This part ends a robot's forearm tube and encloses the wrist drive. z runs along the joint's axis from the reducer's mounting face to the output; y runs to the tube.

The reducer, 64 across and 24 long, sits on a 64 × 3 bearing plate; six M3 screws on a 57 mm circle hold both. Behind them come a 50 mm stator (z −3.5 to −21.5), a 15 × 24 × 5 bearing (−18.5 to −23.5), a 39 mm brake seated at −25 on three M2.5 screws on a 33 mm circle, and a 50 mm circuit board. The stator's 3 mm lead runs back through the housing beside the brake, at x −22, y 0. A lid with a 53 mm spigot closes it at −50, with four M2.5 screws on 60. The tube, bored 36, is centred at z −30 and starts at y 52, with a 4 mm cross pin at 72. A 5 mm cable enters at z −40.

Beyond 35 mm radius, moving parts sweep down to z +1. Peak torque is 50 Nm; IP65; 100 a year.

Reducer, stator and bearing must share one axis, so a single block holds all their seats. I mill it from a 6061 billet: reducer side, lid side, then spigot.

A web 3.5 mm thick behind the stator divides the inside. It carries the rear bearing in a small boss and the brake on its back. Behind it the bore opens to 53, for the board and the lid's seal.

The M3 threads, on 28.5 mm radius, need metal between the 25 mm stator bore and the outside. A body of 35 mm radius leaves 2 mm inside them and 5 outside. Above z −1 only a 68.5 mm collar goes on round the reducer, to z 20, so it stays inside what sweeps past.

The tube is bonded on a 35.8 mm spigot, 40 long and bored 30, with the cross pin through it. At 50 Nm and 2,280 mm³ it sees 22 MPa. An 8 mm hole brings the cable from that bore in behind the web.

The model, in CadQuery:

```python
"""Wrist housing."""

import cadquery as cq

SPIGOT = 40
FORE_TUBE_D = 40
TUBE_WALL = 2
GLUE_GAP = 0.2
WRIST_END = 52
WRIST_PLANE = -30

GEAR_D = 64
BOLT_CIRCLE = 57
STATOR_D = 50
STATOR_L = 18
CAVITY_D = 53
LID_CIRCLE = 60
BRAKE_D = 39
BACK = -3.5 - STATOR_L
LEAD_R = BRAKE_D / 2 + 2.5
INLET_Z = -18.8
LID_FACE = BACK - 28.5
PITCH = {2.5: 0.45, 3: 0.5}
TIGHT = 0.02  # dowel holes and bearing seats are reamed or bored so much under size


def turn(*profile):
    """Revolves a closed profile of (radius, z) about the z axis."""
    return cq.Workplane("XZ").polyline(profile).close().revolve(360, (0, 0, 0), (0, 1, 0))


def cylinder(d, z0, z1):
    return cq.Workplane("XY", origin=(0, 0, z0)).circle(d / 2).extrude(z1 - z0)


def seat(d, mouth, floor, lead=0.5):
    """A bore with a lead-in chamfer."""
    way = 1 if floor > mouth else -1
    r = d / 2
    return turn((0, mouth), (r + lead, mouth), (r, mouth + way * lead), (r, floor), (0, floor))


def tapped(m, mouth, end, count, diameter, start=0):
    """A circle of blind threads, with the core hole running on under each."""
    way, core = 1 if end > mouth else -1, m - PITCH[m]
    under = end + way * 2.5 * PITCH[m]
    thread = turn(
        (0, mouth),
        (m / 2, mouth),
        (m / 2, end),
        (core / 2, end),
        (core / 2, under),
        (0, under + way * 0.18 * core),
    ).val()
    return (
        cq.Workplane("XY")
        .polarArray(diameter / 2, start, 360, count)
        .eachpoint(lambda loc: thread.moved(loc))
    )


# A round head with a neck along +y, blended where the two meet.
neck = cq.Workplane("XY", origin=(0, 0, LID_FACE)).box(
    42, WRIST_END, -1 - LID_FACE, centered=(True, False, False)
)
part = (
    cylinder(70, LID_FACE, -1)
    .union(neck)
    .edges("|Z")
    .filter(lambda e: 1 < e.Center().y < WRIST_END - 1)
    .fillet(10)
    .faces("<Z")
    .edges("not >Y")
    .fillet(2)
)
part = part.union(cylinder(68.5, -1, 20).faces(">Z").edges().chamfer(0.5))

# A hollow spigot along +y for a bonded tube, with the hole for its cross pin.
spigot_d = FORE_TUBE_D - 2 * TUBE_WALL - GLUE_GAP
spigot = (
    cq.Workplane("ZX", origin=(0, WRIST_END, WRIST_PLANE))
    .circle(spigot_d / 2)
    .extrude(SPIGOT)
    .faces(">Y")
    .edges()
    .chamfer(0.8)
)
spigot_bore = (
    cq.Workplane("ZX", origin=(0, 35, WRIST_PLANE))
    .circle(30 / 2)
    .extrude(WRIST_END + SPIGOT - 35)
)
cross_pin = (
    cq.Workplane("XY", origin=(0, WRIST_END + SPIGOT / 2, WRIST_PLANE))
    .circle((4 - TIGHT) / 2)
    .extrude(spigot_d / 2 + 1, both=True)
)
part = part.union(spigot).cut(spigot_bore).cut(cross_pin)

# Seats for reducer, stator and rear bearing, and the room for brake and drive.
part = (
    part.cut(seat(GEAR_D, 20, -3))
    .cut(seat(STATOR_D + 0.04, -3, BACK))
    .union(cylinder(29, BACK, BACK + 3))
    .cut(seat(24 - TIGHT, BACK + 3, BACK - 2, lead=0.3))  # 6802
    .cut(cylinder(21, BACK - 3.5, BACK - 2))
    .cut(seat(CAVITY_D, LID_FACE, BACK - 3.5))
    .cut(tapped(3, -3, -10, 6, BOLT_CIRCLE))
)

# The brake's three screws, and the hole for its lead.
web = cq.Workplane("XY", origin=(0, 0, BACK - 3.5))
brake_screws = web.polarArray((BRAKE_D - 6) / 2, 0, 360, 3).circle(2.5 / 2).extrude(3.5)
lead_hole = web.pushPoints([(-LEAD_R, 0)]).circle(4.2 / 2).extrude(3.5)
part = part.cut(brake_screws).cut(lead_hole)

part = part.cut(tapped(2.5, LID_FACE, LID_FACE + 5, 4, LID_CIRCLE, 45))
inlet = cq.Workplane("ZX", origin=(0, 15, BACK + INLET_Z)).circle(8 / 2).extrude(20)
result = part.cut(inlet)
```
